One pin in our medium-voltage circuit breaker joins the drive link to the lever of the third pole, and to the tie bar that works the other two poles. Link and bar swing against the lever through about 80°.

Measured forward from the lever's rear face, the lever fills 0 to 10 mm, the tie bar 10.5 to 16.5 and the link 20.1 to 28.1. A loose 2.5 mm washer lies between bar and link. All three holes are Ø12. In its swing the pin passes a bolt head whose face lies 2.1 mm behind the lever.

The link goes on last, from the front, and must come off again for service. Take 4.2 kN at the link: 50 J of opening energy stopped over 12 mm, all of it coming this way. The cabinet stands indoors. We need 600 a year.

The pin is a cantilever. It is held in the lever, and the link pulls 14.1 mm in front of the lever's face. If the tie bar between them gives no support, that bends it with 4.2 kN × 14.1 mm = 59 N m, or about 350 MPa in a Ø12 section. Mild steel would yield, so it is turned from 42CrMo4, hardened and ground.

The first 10 mm is Ø12.04, a press fit in the lever, with a 1 mm taper at its front end. The rest is Ø11.95, so that bar and link turn freely. A head at the rear stops the pin from working forward. It is only 1.5 mm high, which leaves 0.6 mm to the bolt head that it passes.

At the front, a Ø9 groove takes a clip that is pushed on from the side, so the link can be fitted last and removed. The groove starts 0.2 mm beyond the link, where the pin carries no bending.

The model, in OpenSCAD:

```openscad
// Drive pin.

$fn = 96;

RUN = 0.05;     // off a running shaft
PRESS = 0.04;   // on a pressed one
FLOAT = 0.2;    // end play
LEAD_IN = 1;    // taper before a press seat
E_CLIP = [9, 18.5, 1.1];  // DIN 6799 for a 12 mm shaft: groove, outside, thickness
PIN_HEAD = [2.5, 1.5];    // over the pin's diameter, height
PIN_D = 12;
DRIVE_LINK_Y = [156.4, 156.4 + 8];
POLE_LEVER_Y = [174.5, 174.5 + 10];

edge = 0.5;  // chamfer on both ends
tail = 2;    // pin beyond the clip

grip = POLE_LEVER_Y[1] - DRIVE_LINK_Y[0];
pressed = POLE_LEVER_Y[1] - POLE_LEVER_Y[0];

head_r = (PIN_D + PIN_HEAD[0]) / 2;
seat_r = (PIN_D + PRESS) / 2;
shaft_r = (PIN_D - RUN) / 2;
groove_r = E_CLIP[0] / 2;

groove_z = grip + FLOAT;
end_z = groove_z + E_CLIP[2] + tail;

// A closed (radius, z) outline to revolve.
module half_section() {
    polygon([
        [0, -PIN_HEAD[1]],
        // head
        [head_r - edge, -PIN_HEAD[1]],
        [head_r, -PIN_HEAD[1] + edge],
        [head_r, 0],
        // press seat with its lead-in
        [seat_r, 0],
        [seat_r, pressed - LEAD_IN],
        [shaft_r, pressed],
        // clip's groove
        [shaft_r, groove_z],
        [groove_r, groove_z],
        [groove_r, groove_z + E_CLIP[2] + RUN],
        [shaft_r, groove_z + E_CLIP[2] + RUN],
        // tail
        [shaft_r, end_z - edge],
        [shaft_r - edge, end_z],
        [0, end_z]
    ]);
}

rotate_extrude() half_section();
```
